Padlocks must hold a switch handle at OFF through a piece that hides in the grip and tips out when needed. Origin on the handle's axis at the collar's front; X towards the grip's free end, Z forward; mm.
- Pivot: 3 pin at X -13, Z 19. Tilt up to 25 degrees.
- Grip: pocket 16.1 wide, floor at Z 17 under the bar, front face at Z 32.5. A fingertip reaches the end from behind, at X 27 to 38. On the axis, a screw head 7.6 across rises to Z 17.3. On the -X side, at Z 0.3 to 2.8, a slot 8.4 wide leads through to the collar and backs whatever passes it sideways.
- Collar: plate 2.5 thick with a notch 8.4 wide, between 11.3 and 20 from the axis on the -X side. It opens outwards into an arc slot, 20 to 26 from the axis, for the handle's quarter turn. Tipping must bolt grip to collar there; closed, the notch must be free.
- Behind it, a sprung latch, touched at X -21.4, Z -2.7, must move at least 9 towards +X.
- Shackles: three of 5 to 6, or two of 8, across the grip's front.
- Forced turning: 9.3 N m.
- 20,000 a year.

One moulding does three jobs: it holds the padlocks, bolts the handle and pushes the latch. PA6-GF30 is stiff and needs no finish.

The tail is 24.8 mm long, 8 mm wide and 4 mm thick. Closed, it leans 21 degrees outwards and passes the collar 20.3 mm from the axis, outside the notch. Tipped by 25 degrees, it swings about 9.8 mm inwards, into the notch, and takes the latch with it. Forced turning then gives 9.3 N m / 13.6 mm = 684 N, or 21 MPa of shear in the tail. The grip's slot backs the tail 2.8 mm in front of that load, so bending gives 684 N x 2.8 mm / 42.7 mm³ = 45 MPa; moist PA6-GF30 bears about 100 MPa.

The three holes are 8.3 mm, about 10.5 mm apart. Tipped out, the one nearest the pivot clears the grip by only 6.8 mm, so it takes 6 mm shackles; the outer two take 8 mm.

The sides are hollowed to a 4 mm web with a rim, for even walls. The end narrows towards the finger pad, so that it finds the pocket again.

CAD program (build123d, mm):

```python
"""Hasp, drawn closed. Z counts from the switch's mounting face: the brief's origin, at the front of the collar's plate, lies at Z 148.5."""

from functools import cache
from math import cos, radians, sin
from build123d import *

DRAFT = 0.6
COLLAR_TOP = 150.5
DISC_R = 27
GRIP_BASE = 148.8
GRIP_TOP = 181
GRIP_R = 19.5
GRIP_REACH = 43
GRIP_FLOOR = 151.3
HASP_W = 16
HASP_END = 38
HASP_PIVOT = (-13, 167.5)
HASP_NOSE = 161
HASP_REST = 165.5
SHACKLE_HOLE, SHACKLES = 8.3, [(10.3, 174.5), (20.8, 174), (31.2, 172.5)]
TAIL_L, TAIL_T, TAIL_W, TAIL_LEAN = 24.8, 4, 8, 21  # the hasp's bolt


def level(z):
    return Plane.XY.offset(z)


def polar(r, angle, aside=0):
    """The point r along a ray and aside to its left."""
    return r * cos(radians(angle)) - aside * sin(radians(angle)), r * sin(radians(angle)) + aside * cos(radians(angle))


def outline(points, mode=Mode.ADD):
    """Sketches a face through corners (x, y) or (x, y, radius)."""
    face = Face(Wire.make_polygon([p[:2] for p in points]))
    for x, y, r in (p for p in points if len(p) == 3):
        face = face.fillet_2d(r, face.vertices().sort_by_distance((x, y))[:1])
    add(face, mode=mode)


def drafted(sketch, amount, mode=Mode.ADD, angle=DRAFT, both=False, rounding=0):
    """Extrudes a sketch so that it narrows away from its plane, with true planes and cones, and rounds the far end."""
    plane, faces, solids = sketch.workplanes[0], sketch.sketch.faces(), []
    extrude(amount=amount, mode=Mode.PRIVATE)
    for length in (amount, -amount)[:1 + both]:
        way = Plane(plane.origin, z_dir=plane.z_dir * length)
        for face in faces:
            solid = Solid.extrude(face, plane.z_dir * length)
            solid = solid.draft([f for f in solid.faces() if abs(f.normal_at().dot(plane.z_dir)) < 0.5], way, angle)
            solids.append(solid.fillet(rounding, solid.faces().sort_by(Axis(way.origin, way.z_dir))[-1].edges()) if rounding else solid)
    add(solids, mode=mode)


def grip_form(wall):
    """The cone and bar of the grip, set in by wall."""
    with BuildPart() as p:
        with BuildSketch(level(GRIP_BASE)) as s:
            with Locations((GRIP_REACH / 2, 0)):
                SlotCenterToCenter(GRIP_REACH, 2 * (GRIP_R - wall))
        drafted(s, GRIP_TOP - GRIP_BASE - wall, angle=1.5)
        fillet(p.edges().group_by(Axis.Z)[-1], 5 - wall)
        with BuildSketch(Plane.XZ):
            outline([(0, GRIP_BASE), (DISC_R - wall, GRIP_BASE), (DISC_R - wall - 0.1, COLLAR_TOP + 0.3), (GRIP_R - wall - 1.3, GRIP_TOP - 5.5), (0, GRIP_TOP - 5.5)])
        revolve(axis=Axis.Z)
        fillet(p.edges().filter_by(GeomType.HYPERBOLA), 6 + wall)
    return p.part


def hasp_room(grow):
    """The slanted, round-ended room of the hasp, grown by grow."""
    with BuildPart() as p:
        with BuildSketch(level(GRIP_FLOOR)):
            with Locations((40 - 8.6, 0)):
                SlotCenterToCenter(80, HASP_W + 2 * grow)
        extrude(amount=40, dir=(-sin(radians(30)), 0, cos(radians(30))))
    return p.part


@cache
def make_hasp():
    """Tips out of the grip to show three padlock holes, while its tail bolts the grip to the collar and slides the door latch shut."""
    (x, z), face = HASP_PIVOT, GRIP_TOP + 0.2
    with BuildPart() as p:
        with BuildSketch(Plane.XZ) as s:
            outline([(-25, HASP_NOSE), (x - 4, HASP_NOSE), (x + 1.5, z - 3.2), (x + 5, HASP_REST + 1), (18, HASP_REST + 1), (22, HASP_REST), (40, HASP_REST), (40, face), (-25, face)])
            with Locations([(-7 + 5.7 * i, face - 4.4) for i in range(3)]):  # thumb ribs
                Circle(5)
        drafted(s, HASP_W / 2, angle=1, both=True)
        with Locations((0, 0, 0.7)):
            add(grip_form(0), mode=Mode.INTERSECT)
        add(hasp_room(0.1), mode=Mode.INTERSECT)
        Cylinder(HASP_END, 400, mode=Mode.INTERSECT)
        with BuildSketch(Plane.YZ):  # its end narrows to the finger pad, and so finds the pocket
            outline([(HASP_W / 2, face - 2.4), (HASP_W / 2 - 2.5, HASP_REST - 1), (HASP_W / 2, HASP_REST - 1)])
            mirror(about=Plane.YZ)
        extrude(amount=40, mode=Mode.SUBTRACT)
        for way in (1, -1):
            with BuildSketch(Plane.XZ.offset(way * HASP_W / 2)) as s:
                outline([(-19.5, 150), (23, 150), (23, HASP_REST + 2.2, 1), (HASP_END - 2.4, HASP_REST + 2.2, 1), (HASP_END - 2.4, face - 2.4, 1), (-15.3, face - 2.4, 2.5),
                         (-16.4, z + 6.5), (-19.5, z - 3)])
                with Locations(HASP_PIVOT):
                    Circle(3.1, mode=Mode.SUBTRACT)
            drafted(s, -way * (HASP_W / 2 - 2), Mode.SUBTRACT)
        with BuildSketch(Plane.XZ) as s:
            with Locations(HASP_PIVOT):
                outline([(0, 0), polar(0, -90 - TAIL_LEAN, -TAIL_T), (*polar(TAIL_L, -90 - TAIL_LEAN, -TAIL_T), 1.5), (*polar(TAIL_L, -90 - TAIL_LEAN), 0.5)])
        drafted(s, TAIL_W / 2, both=True)
        for way in (1, -1):
            with BuildSketch(Plane.XZ) as s:
                with Locations(HASP_PIVOT):
                    Circle(1.56)
                with Locations(SHACKLES):
                    Circle(SHACKLE_HOLE / 2)
            drafted(s, way * HASP_W, Mode.SUBTRACT, -DRAFT)
    return p.part


result = make_hasp()
```
